On a push handle, an M8 clamping lever presses a sliding grip bar against a leg of 50 mm square steel tube with a 4 mm wall, and this part gives the lever its thread. The leg's outer face is the datum: the lever's screw reaches 12 mm behind it, cables pass 25 mm behind it, a flat plate comes to lie on it right over the part, and the leg's hole is cut to suit. A hand on the lever can raise 5 kN of pull, many times a day; 250 are needed a year, and the leg is painted afterwards.

The tube's wall would give an M8 screw only three turns, too few for a thread that is worked daily. A bush 12 mm long uses all of the screw's reach and stops well short of the cables. At 5 kN its thread sees about 5,000 / (π x 6.6 x 12 x 0.75) = 27 MPa in shear.

It is a slice of 14 mm bright bar, sawn and tapped right through, with 3 mm of wall round the thread. S235 is chosen because it welds to the leg without trouble.

It has no collar: its end lies flush with the leg's face, so the plate can lie flat over it once the weld is dressed. That also leaves nothing to turn, and the saw and a tapping jig make it.

The weld needs a groove: the lever pulls the bush outward, and on a square end in a plain hole, dressing takes off the whole bead and leaves only what happened to melt into the joint. So I ask the leg's designer for a chamfer of 2 mm x 45° on the hole, at the outer face, for the weld to fill. The bush's own end stays square, since the same chamfer there would leave only 1 mm of wall between the weld and the thread. Dressed flush, it then carries the 5 kN at about 5,000 / (π x 14 x 2) = 57 MPa in shear, which a sound weld in S235 bears easily.

The part in build123d (millimetres):

```python
"""Lever bush."""

from build123d import *

POST_TOP = 2001
LEVER_BUSH = (14, 12)
Z = Vector(0, 0, 1)
CUT = Mode.SUBTRACT


def rod(d, start, way, length, mode=Mode.ADD):
    with Locations(Plane(start, z_dir=way)):
        Cylinder(d / 2, length, align=(Align.CENTER, Align.CENTER, Align.MIN), mode=mode)


def pierce(d, spots):
    """Holes right through, along z."""
    with Locations(*[tuple(spot)[:2] for spot in spots]):
        Cylinder(d / 2, 2 * POST_TOP, mode=CUT)


with BuildPart() as bush:
    rod(LEVER_BUSH[0], (0, 0, 0), Z, LEVER_BUSH[1])
    pierce(8, [(0, 0)])

result = bush.part
```
